A 3 mm LED glows behind each ear of a toy robot. This part spreads its light and closes the ear.

Measure outwards from the head's middle plane. The LED's tip is at 22.3, 0.8 off the ear's axis. The ear ring has a bore of 11.6, widening to 11.7 at its outer rim at 28.4. Its inner face lies at 23.6 and is 15.2 across; the part can go in only from that side. The bore's edge is bevelled by 0.3 at both ends. Nothing else is near.

A child may push or pull at the ear with 70 N, and the part must neither come off nor splinter. It should sit a little below the rim. The toy has two ears, and we make 200,000 toys a year.

Translucent polycarbonate lets the light through and doesn't splinter as polystyrene would. The lens is a moulded cup, open to the LED, with its face 1.2 thick and walls about as thick, so it glows evenly and cools without sinks.

A flange 14 across and 1 thick lies against the ring's inner face. It is wider than the bore, so a pull from outside can't draw the lens out. Against a push it is glued: on some 37 mm² of flange, 70 N makes 1.9 MPa, which the glue has to prove in a test.

The barrel starts at 11.55 and narrows slightly for draft. It ends at 28.0, 0.4 below the rim, so the ring takes the knocks. Its edge is bevelled by 0.3.

The model, in CadQuery:

```python
"""Ear lens, along z outwards from the flange's inner face, which lies 22.6 from the head's middle plane."""

import math
import cadquery as cq

RIB = 1.2
DRAFT = 0.6
PLAY = 0.1
SKULL = [(0, 20.1), (8, 19.3), (16, 16.2), (22, 12.2), (26, 9.1)]
EAR_X = SKULL[-1][0]
EAR_H = 2.4
LENS_D = 11.6
EAR_NECK = 13.7
FLANGE_T = 1


def slope(degrees=DRAFT):
    return math.tan(math.radians(degrees))


EAR_INSIDE = EAR_X - RIB - PLAY
LENS_X = EAR_INSIDE - PLAY - 2 * FLANGE_T

height = EAR_X + EAR_H - 0.4 - LENS_X
flange_r = (EAR_NECK + 0.3) / 2
lens_r = (LENS_D - PLAY / 2) / 2
core_r = LENS_D / 2 - RIB
chamfer = 0.3

lens = (
    cq.Workplane("XZ")
    .polyline(
        [
            (0, height - RIB),
            (core_r - (height - RIB) * slope(1), height - RIB),
            (core_r, 0),
            (flange_r, 0),
            (flange_r, FLANGE_T),
            (lens_r - FLANGE_T * slope(), FLANGE_T),
            (lens_r - (height - chamfer) * slope(), height - chamfer),
            (lens_r - height * slope() - chamfer, height),
            (0, height),
        ]
    )
    .close()
    .revolve(360, (0, 0), (0, 1))
)

result = lens
```
